- Ties the left and right leg of a drone's landing gear together; one pair of legs in front, one behind.
- Datum: midway between the legs. Their axes are at x = ±243 where this part meets them, and the legs are 22.2 mm tubes, splayed outboard by 15 degrees.
- At each leg a split clamp grips a round of 19.05 mm, over the stretch up to 46 mm from the leg's axis.
- Load: a full landing at 3 g spreads the legs with up to 190 N. A sideways touchdown can reverse this.
- The front one also carries a 210 g radar on two clamps at x = ±26.
- Grass, mud, fertiliser.
- 6,000 a year; the same part front and rear.

The clamps ask for a plain 19.05 mm round, so I saw it from 3/4 inch 6061-T6 tube and anodise it. It needs no holes, since the clamps hold it by friction and the radar's clamps can be set anywhere along it.

The wall is 1.5 mm. Tension hardly matters: 190 N on 83 mm2 is 2.3 MPa. In compression, a 486 mm length buckles only at about 9 kN. A thinner wall would bear both, but this one also has to stand up to the clamps and to knocks.

It is 456 mm long. Each end stops 15 mm from the leg's axis, about 1 mm clear of the splayed leg at the bar's upper edge, and has 31 mm in the clamp. A small error in the saw cut therefore affects neither the grip nor the legs' spacing.

The model, in build123d:

```python
"""Crossbar. Its length runs along z here, which is the brief's x; the origin is midway between the legs."""

import math
from build123d import *

TRACK = 578
SPLAY = 15
GEAR_WALL = 1.5
BAR_D = 19.05  # 3/4 inch tube
FOAM_D = 45
BAR_Z = 194


def tan(angle):
    return math.tan(math.radians(angle))


SKID_Z = FOAM_D / 2
BAR_X = TRACK / 2 - (BAR_Z - SKID_Z) * tan(SPLAY)
BAR_HALF = BAR_X - 15


def gear_tube(d, z0, z1):
    with BuildSketch(Plane.XY.offset(z0)) as section:
        Circle(d / 2)
        Circle(d / 2 - GEAR_WALL, mode=Mode.SUBTRACT)
    extrude(section.sketch, amount=z1 - z0)


with BuildPart() as bar:
    gear_tube(BAR_D, -BAR_HALF, BAR_HALF)

result = bar.part
```
